In a 460 V motor, each side of each coil must be insulated from the steel tooth that it is wound on. The tooth is 8 mm wide with parallel flanks; from the back of its tip, 28.3 mm from the shaft's axis, to the slot's floor is 11.9 mm, and the stack is 76.5 mm long. The slot is open along its midline, 15 degrees from the tooth's axis, while the coil is wound, and closes afterwards; a separator 0.25 mm thick then lies on that midline. The insulation must give at least 3.2 mm of creepage from wire to iron at both ends, take as little copper room as possible, and last at 150 C in impregnating resin. With two to a tooth and twelve teeth, 120,000 are used a year.

Since the slot opens down its middle, each coil side gets its own liner, not one for the whole slot. It is cut on a steel-rule die from 0.25 mm card, a calendered aramid paper good for 220 C, and folded hot.

At 83.5 mm long it stands 3.5 mm beyond the stack at each end. Where the wire turns over the tooth it lies across the liner's end, so the shortest way from wire to iron is those 3.5 mm, 0.3 mm more than needed. The fold follows the back of the tooth's tip, the flank and the floor with 0.03 mm of play, so little copper room is lost.

Two flaps of 4.5 mm stay open during winding, then close over the wire. They leave about 3 mm bare in the middle, where the separator covers the coil.

The part in OpenSCAD (millimetres):

```openscad
// Slot liner. Aramid paper; its creased flaps are held open while the tooth is wound.

$fn = 96;
eps = 0.01;

sheet_t = 0.5;
pack_sheets = 51;
packs = 3;
sheets = pack_sheets * packs;
stack_l = sheets * sheet_t;
teeth = 12;
tooth_w = 8;
tip_back = 28.3;
slot_floor = 40.2;
tooth_pitch = 360 / teeth;
paper_t = 0.25;
flap_l = 4.5;
paper_play = 0.03;
paper_r = 0.25;
liner_proud = 3.5;  // as much creepage from the wire to the iron; IEC 60664-1 asks 3.2
liner_l = stack_l + 2 * liner_proud;

// Where a liner's flaps lie against the phase separator.
function coil_side(x) =
    x * tan(tooth_pitch / 2) - (paper_t / 2 + paper_play) / cos(tooth_pitch / 2);

// Where a liner lies against the tooth's tip, the slot's floor and the tooth's flank.
inner = tip_back + paper_play;
outer = slot_floor - paper_play;
flank = tooth_w / 2 + paper_play;

// The space round one side of a coil, drawn in to the centres of the creases.
module crease_centres() {
    offset(delta = -(paper_r + paper_t))
        polygon([
            [inner, flank],
            [outer, flank],
            [outer, coil_side(outer)],
            [inner, coil_side(inner)]
        ]);
}

// The opening between the edges of the inner and the outer flap.
module flap_gap() {
    run = flap_l * cos(tooth_pitch / 2);
    start = tip_back + run;
    gap_l = (slot_floor - run - start) / cos(tooth_pitch / 2);
    translate([start, coil_side(start)])
        rotate(tooth_pitch / 2)
            translate([0, -paper_t - eps])
                square([gap_l, paper_t + 2 * eps]);
}

module liner() {
    linear_extrude(height = liner_l)
        difference() {
            offset(r = paper_r + paper_t) crease_centres();
            offset(r = paper_r) crease_centres();
            flap_gap();
        }
}

liner();
```
